- Drives the output wheel of a small servo, and carries the wheel that drives it in turn.
- Turns on a fixed, hardened 2.0 mm pin, greased, at up to 243 rpm both ways.
- Datum: the thrust face at the pin's upper end, measured downward. The next gear on the pin begins at 7.95 mm.
- Output wheel: 32 teeth, module 0.5, 25°, shift −0.1, at 2.95 to 7.85 mm, centres 11.1 mm. Reduction 2.67:1.
- Carried wheel: 2.3 mm thick, at 0.25 to 2.55 mm. Its bore will be cut to suit this part. It brings in 0.61 N m at stall.
- Tooth force on the output wheel at stall: 184 N.
- Another gear's hub passes 4.25 mm from the axis.
- Needed: 50,000 a year.

The reduction of 2.67:1 on a 32-tooth wheel gives 12 teeth. With a shift of 0.3 they measure 7.3 mm across, which clears the passing hub by 0.6 mm.

These teeth meet 2.67 times as often as the wheel's, under the same 184 N, so the part is pre-hardened 42CrMo4. It needs no heat treatment after cutting. Stub and bore are turned in one chucking, and the teeth are hobbed from end to end.

The upper 2.4 mm is turned down to 6.4 mm, which leaves stumps of the teeth. The wheel is pressed over them and drives through their flanks. With 0.45 mm of height in contact, 0.61 N m presses 12 stumps with only about 17 MPa. The stub stands 0.1 mm past the wheel as a thrust face.

The bore is 2.03 mm, for 0.03 mm of greased play. Under the tooth roots 1.5 mm of steel remains. The toothed part is 5.35 mm long, a little more than the output wheel's face.

The part in OpenSCAD (millimetres):

```openscad
// Pinion 3, drawn upside down: z = 0 is the stub's end, 0.15 below the brief's datum, and +z runs down the pin.

$fn = 96;
eps = 0.01;

// Gear
module_size = 0.5;
teeth = 12;
shift = 0.3;
face = 5.35;
angle = 25;
backlash = 0.01;  // taken off this gear's teeth

pitch_r = module_size * teeth / 2;
tip_r = pitch_r + module_size * (1 + shift);
root_r = pitch_r - module_size * (1.25 - shift);
base_r = pitch_r * cos(angle);

LEAD_IN = 0.3;
WHEEL_FACE = 2.3;
SLOW_BORE = 2.03;
BREAK = 0.1;
THRUST = 0.1;

// The pinion's end, turned down to stumps of its teeth
stub_d = 6.4;
stub_length = WHEEL_FACE + THRUST;

flank_steps = 8;
root_steps = 16;

function involute(a) = tan(a) - a * PI / 180;

// Half a tooth's thickness at a radius, in degrees.
function half_angle(r) =
    let (thickness = module_size * (PI / 2 + 2 * shift * tan(angle)) - backlash)
    (thickness / (2 * pitch_r) + involute(angle) - involute(acos(min(base_r / r, 1)))) * 180 / PI;

function polar(r, a) = [r * cos(a), r * sin(a)];

function turn(p, a) = [p.x * cos(a) - p.y * sin(a), p.x * sin(a) + p.y * cos(a)];

// An involute outline with a tooth on +x.
module toothed() {
    foot_r = max(base_r, root_r + 0.4 * module_size);
    radii = [for (k = [0:flank_steps]) foot_r + (tip_r - foot_r) * pow(k / flank_steps, 1.5)];
    pitch = 360 / teeth;

    // The root's arc, from foot to foot through root_r
    foot = polar(foot_r, pitch / 2 - half_angle(foot_r));
    sag = foot.x - root_r;
    arc_r = (sag * sag + foot.y * foot.y) / (2 * sag);
    arc_end = atan2(foot.y, arc_r - sag);

    tooth = [
        for (r = radii) polar(r, -half_angle(r)),
        [tip_r, 0],
        for (k = [flank_steps:-1:0]) polar(radii[k], half_angle(radii[k])),
        for (k = [1:root_steps - 1])
            let (a = arc_end * (2 * k / root_steps - 1))
            turn([root_r + arc_r * (1 - cos(a)), arc_r * sin(a)], pitch / 2)
    ];
    polygon([for (k = [0:teeth - 1]) for (p = tooth) turn(p, k * pitch)]);
}

// Teeth from end to end, turned down where the wheel sits.
module toothed_stub() {
    r = stub_d / 2;
    beyond = tip_r + LEAD_IN;
    difference() {
        linear_extrude(stub_length + face) toothed();
        rotate_extrude()
            polygon([
                [r - BREAK - eps / 2, -eps],
                [r, 2 * BREAK],
                [r, stub_length],
                [beyond, stub_length],
                [beyond, -eps]
            ]);
    }
}

// The through bore, countersunk at the stub's end.
module countersunk_bore(bore) {
    translate([0, 0, -eps]) {
        cylinder(h = stub_length + face + 2 * eps, r = bore / 2);
        cylinder(h = BREAK + eps, r1 = bore / 2 + BREAK + eps, r2 = bore / 2);
    }
}

difference() {
    toothed_stub();
    countersunk_bore(SLOW_BORE);
}
```
